- Holds the M3 x 0.5 screw that calibrates a breaker's overload release.
- Datum: screw axis and the underside of this part; x forward.
- A copper terminal plate, 6.8 wide, is brazed to the underside from x 12 forward; at x 20.8 it starts to bend up. Behind x 12 it drops to a heel 1.95 below.
- The screw bends that heel down by up to 1.2 and pushes back with about 40 N. The setting must not drift over years of warm service.
- A copper runner is brazed to the underside by two lugs, 2.3 wide, lying 4.2 to 6.5 either side of the middle, x 11 to 14.5.
- Plastic shells hold the edges in slots 1.6 high and 13.1 across, at x −2.2 and 19.5. The case wall is at x −4.0.
- Live at 230 V. Annual need 2,000,000.

The screw's force should close in metal, since plastic would creep and shift the setting. A flat steel plate does it, 23.9 x 13 x 1.5 mm.

The 40 N acts 12 mm from the edge of the brazed joint. There the stress is 40 x 12 / (13 x 1.5² / 6) = 98 MPa and the plate gives about 0.03 mm, little against the heel's 1.2 mm. Copper softened by the brazing would yield near that stress.

- **Width:** 13 mm reaches over both lugs of the runner and into the shells' slots.
- **Length:** it ends 0.3 mm before the terminal plate's bend.
- **Thread:** tapped straight into the plate, three pitches deep, which is ample for 40 N.

It is pierced and blanked from strip, then tapped. Copper plating lets the braze wet it and protects the steel. The corners are rounded by 0.8 mm.

The part in CadQuery (millimetres):

```python
"""Bimetal frame. Lies on the terminal plate and holds the calibration screw, whose force so stays in metal.

Here x = 0 is 1 mm behind the screw's axis, so every x is 1 more than in the brief; z = 0 is the underside.
"""

import cadquery as cq

FRAME_X = (-2.4, 21.5)
FRAME_T = 1.5
FRAME_W = 13
FRAME_R = 0.8
ADJUST_X = 1
ADJUST_D = 3

result = (
    cq.Workplane("XY")
    .center((FRAME_X[0] + FRAME_X[1]) / 2, 0)
    .rect(FRAME_X[1] - FRAME_X[0], FRAME_W)
    .extrude(FRAME_T)
    .edges("|Z")
    .fillet(FRAME_R)
    .cut(cq.Workplane("XY").center(ADJUST_X, 0).circle(ADJUST_D / 2).extrude(FRAME_T))
)
```
